This frame carries the vertical drive that pushes a polymer pump's piston down. It mounts on a bulkhead. Distances "out" are from the bulkhead, "down" from the carriage's upper stop.

- Bulkhead: four M4 screws, 8 and 70 mm down, 17 mm either side of centre.
- Motor above: NEMA 17, 22 mm pilot, M3 holes 31 mm apart, screw axis 30 mm out and parallel to the guide.
- Ball guide: seat 4.76 mm out, M4 screws on centre at 19 and 59 mm down.
- Carriage: a 6 mm pin, 70 mm long and 47 mm out, must stop after 8 mm of travel.
- Home sensor: one M3 screw 30 mm down, 25.5 mm left.
- Pump below: screw heads of 7 mm diameter rise to 79.5 mm down. The nearest are 51.5 mm out, 8.5 mm either side. The flat under them is at 83.5 mm.

The piston needs 141 N; the drive can give 200 N, also against a stop. 500 a year, indoors.

Guide, motor and both stops must hold their places under 200 N, so one folded channel carries them all. It is laser-cut from DC01 steel, bent, drilled, tapped and zinc-plated. The 4.76 mm sheet exactly fills the space between bulkhead and guide seat.

The end flanges stand 78 mm apart inside: the 70 mm pin plus 8 mm of travel. They are 64 mm wide and reach 52 mm out, which backs the whole motor face and meets the pin. A fold alone doesn't hold its angle, so the motor's seat is milled square afterwards, down to 4.36 mm; otherwise the screw would bind in its nut.

The lower flange has both outer corners cut away beyond 44 mm out. The 8 mm tongue left between them meets the pin and passes the pump's screw heads with 1 mm on each side.

A push on the lower stop bends the base; across its two screw holes that gives at most 200 x 44.6 / (55 x 4.76² / 6) = 43 MPa.

The model, in CadQuery:

```python
"""Pump bed. x runs down from the carriage's upper stop, y to the right as one faces the bulkhead, z out from the bulkhead."""

import cadquery as cq

HEAVY = 4.76
FACED = HEAVY - 0.4  # a flange milled square after folding
BED_WIDTH, BED_END, SCREW_Z = 64, 52, 30
MOTOR_HOLES = 31
CARRIAGE_HOLES, STOP_PIN = 34, 70
RAIL_PITCH = 40
TRAVEL = 8
SENSOR_X, SENSOR_Y = 30, -25.5

length = TRAVEL + STOP_PIN

# A folded channel, open at the sides and away from the bulkhead
inside = (
    cq.Workplane("XY")
    .box(length, BED_WIDTH, BED_END, centered=(False, True, False))
    .edges("|Y and <Z")
    .fillet(HEAVY)
    .translate((0, 0, HEAVY))
)
bed = (
    cq.Workplane("XY")
    .box(length + 2 * HEAVY, BED_WIDTH, BED_END, centered=(False, True, False))
    .edges("|Y and <Z")
    .fillet(2 * HEAVY)
    .translate((-HEAVY, 0, 0))
    .cut(inside)
)

# The motor's flange is milled square
milled = (
    cq.Workplane("XY")
    .box(HEAVY, 2 * BED_WIDTH, 3 * BED_END)
    .translate((-FACED - HEAVY / 2, 0, 0))
)
bed = bed.cut(milled)

# Room for the heads of the pump's screws
notches = (
    cq.Workplane("XY", origin=(length + HEAVY / 2, 0, BED_END - 4))
    .rarray(1, BED_WIDTH + 4, 1, 2)
    .box(HEAVY, BED_WIDTH - 4, 8)
)
bed = bed.cut(notches)

# Motor boss and screws
motor_holes = (
    cq.Workplane("YZ", origin=(-HEAVY, 0, SCREW_Z))
    .circle(22.5 / 2)
    .rarray(MOTOR_HOLES, MOTOR_HOLES, 2, 2)
    .circle(3.4 / 2)
    .extrude(HEAVY)
)
bed = bed.cut(motor_holes)

# Bed screws, rail screws and home sensor
floor_holes = (
    cq.Workplane("XY", origin=(length / 2, 0, 0))
    .rarray(62, CARRIAGE_HOLES, 2, 2)
    .circle(4.5 / 2)
    .rarray(RAIL_PITCH, 1, 2, 1)
    .circle(4 / 2)
    .pushPoints([(SENSOR_X - length / 2, SENSOR_Y)])
    .circle(3 / 2)
    .extrude(HEAVY)
)
result = bed.cut(floor_holes)
```
